- Turns a drone's landing leg up and down through a link; 100 a year.
- Datum: the servo-side end, on the turning axis.
- Servo: 25-tooth spline, 5.9 mm over its teeth and 5.3 mm at their roots, reaching 3.5 mm in, with an M3 thread in its end. Torque 3.2 N m at most.
- Two plain bushes, 10 mm bore and 7 mm long, centred at 3.5 and 16.5 mm. Each has a 1 mm flange, 18 mm across, on its outer end.
- The link runs beside the crank from 27 mm on, on an M5 screw 21.5 mm off the axis. A hard landing puts 560 N on it, at 28.75 mm.
- With the leg down, a fixed stop meets the crank's side 11 to 24 mm along, on a line 8 mm off the axis.
- The servo's bearings must not take the link's load.

A plain servo horn would hang the link's 560 N on the servo's bearings. So this crank has its own journal, 9.96 mm across and 20.5 mm long, running in both bushes. The nearer bush takes 560 × 25.25 / 13 = 1,090 N, or 18 MPa over the 6 mm behind its flange.

- It is milled from 7075-T6 in one piece. The journal is hollow to 6 mm for the screw head and bends at 560 × 12.25 / 84 mm³ = 82 MPa.
- The spline is broached. Teeth over the full 3.5 mm, down to the blind floor, would leave no room for the chips, so the last 1 mm above the floor is a groove 6.2 mm across. On the 2.5 mm of teeth left, 3.2 N m presses the 25 small teeth with about 61 MPa, which favours the hard alloy.
- An M3 screw passes a 3.5 mm floor and draws the crank onto the servo. That fixes it endways. If the web lay on the nearer bush's flange, at 20 mm, a small error in the servo's height would pinch the flange and pull on the servo's bearings. So the web's inner face stands 0.5 mm clear, at 20.5 mm.
- The web, 6.5 mm thick, tapers from an 8 mm radius to 6 mm, so its straight flank meets the stop. Its outer eye is tapped M5.

CAD program (CadQuery, mm):

```python
"""Servo crank. Its journal runs in two bushes of the leg base, which take the link's load at 18 MPa in a 3 g landing; the servo's spline passes torque alone"""

import math
import cadquery as cq

CRANK_L = 21.5
CRANK_T = 7  # from the bush's flange to the link
CRANK_HUB = 8
CRANK_END = 6
JOURNAL_D = 10
JOURNAL_PLAY = 0.04
JOURNAL_L = 20
WEB_PLAY = 0.5  # between the bush's flange and the web, as the servo fixes the crank endways
SPLINE_D, SPLINE_ROOT, SPLINE_TEETH, SPLINE_TOP, CRANK_SEAT = 5.9, 5.3, 25, 15.5, 12  # 25-tooth servo spline


def sin(angle):
    return math.sin(math.radians(angle))


def cos(angle):
    return math.cos(math.radians(angle))


def tan(angle):
    return math.tan(math.radians(angle))


def ring_of(radius, count, start=0):
    return [(radius * cos(start + 360 * k / count), radius * sin(start + 360 * k / count)) for k in range(count)]


def post(d, z0, z1, x=0):
    return cq.Workplane("XY", origin=(x, 0, z0)).circle(d / 2).extrude(z1 - z0)


def lever(near, far, length, z0, z1):
    """A web round two eyes of these radii, at the origin and at x = length, with a 0.02 flat at each end."""
    lean = math.degrees(math.asin((near - far) / length))
    near_tan, far_tan = tan(45 + lean / 2), tan(45 - lean / 2)
    half = [(-near, near * near_tan), (length + far, far * far_tan)]
    return (
        cq.Workplane("XY", origin=(0, 0, z0))
        .polyline(half + [(x, -y) for x, y in reversed(half)])
        .close()
        .extrude(z1 - z0)
        .edges("|Z").edges("<X").fillet(near - 0.01 / near_tan)
        .edges("|Z").edges(">X").fillet(far - 0.01 / far_tan)
    )


SPLINE_DEEP, HORN_SEAT = SPLINE_TOP - CRANK_SEAT, 7
RELIEF_D, RELIEF_L = 6.2, 1  # groove above the spline's floor, for the broach's chips


def spline(play=0):
    return [p for pair in zip(ring_of(SPLINE_D / 2 + play, SPLINE_TEETH), ring_of(SPLINE_ROOT / 2 + play, SPLINE_TEETH, 180 / SPLINE_TEETH)) for p in pair]


top = JOURNAL_L + CRANK_T
crank = (
    post(JOURNAL_D - JOURNAL_PLAY, 0, JOURNAL_L + WEB_PLAY)
    .union(lever(CRANK_HUB, CRANK_END, CRANK_L, JOURNAL_L + WEB_PLAY, top))
    .cut(cq.Workplane("XY").polyline(spline()).close().extrude(SPLINE_DEEP))
    .cut(post(RELIEF_D, SPLINE_DEEP - RELIEF_L, SPLINE_DEEP))
    .cut(post(3.4, 0, top))
    .cut(post(6, HORN_SEAT, top))
    .cut(post(5, JOURNAL_L, top, CRANK_L))
)

result = crank
```
